A drone's satellite receiver and compass ride in a small head above the canopy, away from the power leads. Design the post that carries them. Heights are from the floor on which it stands.

- Foot: a collar with a 6.2 mm bore, from 0 to 8.5 mm, bonded.
- Head: a socket with a 6.3 mm bore, from 147 mm up to its floor at 152 mm, bonded. The head is about 17 g and its top is at 171 mm.
- Two leads, each 1.2 mm thick, run up inside.
- A hand may knock the top of the head sideways with 20 N. No lasting bend is allowed, with a factor of two.
- It must not disturb the compass.
- Rain and sun; 100 a year.

The knock decides the material. At the collar's top the moment is 20 N x 162.5 mm = 3.25 N m. A 6 mm tube with a 1 mm wall has a section modulus of 17 mm³, so it bears 191 MPa. With a factor of two it needs a yield strength above 380 MPa. That rules out 6061-T6; 7075-T6 has it. Ordinary steel would disturb the compass.

The 6 mm outside leaves 0.2 mm in the collar and 0.3 mm in the head's socket for adhesive. The 4 mm bore passes both leads side by side.

It stands on the foot's floor and stops against the socket's floor, so its length is 152 mm and the head's height needs no setting. Both ends are held by bonding, and no hole weakens the tube. It is sawn from stock, deburred so that the leads are not cut, and anodised against weather.

The model, in build123d:

```python
"""Mast. It lies along X, with its lower end at x = 0. MAST_Z and MAST_TOP are heights above the ground; the foot's floor is at MAST_Z."""

from build123d import *

DOWEL_HOLE = 3.1
MAST_D = 6
MAST_WALL = 1
MAST_Z = 329
MAST_TOP = 500
HEAD_H = 24
HEAD_BASE = 6
BASE = (Align.CENTER, Align.CENTER, Align.MIN)
MAST_L = MAST_TOP - HEAD_H + HEAD_BASE - 1 - MAST_Z
length = MAST_L
holes = ()
diameter = MAST_D
wall = MAST_WALL

with BuildPart() as tube:
    with BuildSketch(Plane.YZ):
        Circle(diameter / 2)
        Circle(diameter / 2 - wall, mode=Mode.SUBTRACT)
    extrude(amount=length)
    for x, side in holes:
        with Locations(Plane((x, 0, 0), z_dir=side)):
            Cylinder(DOWEL_HOLE / 2, diameter, align=BASE, mode=Mode.SUBTRACT)

result = tube.part
```
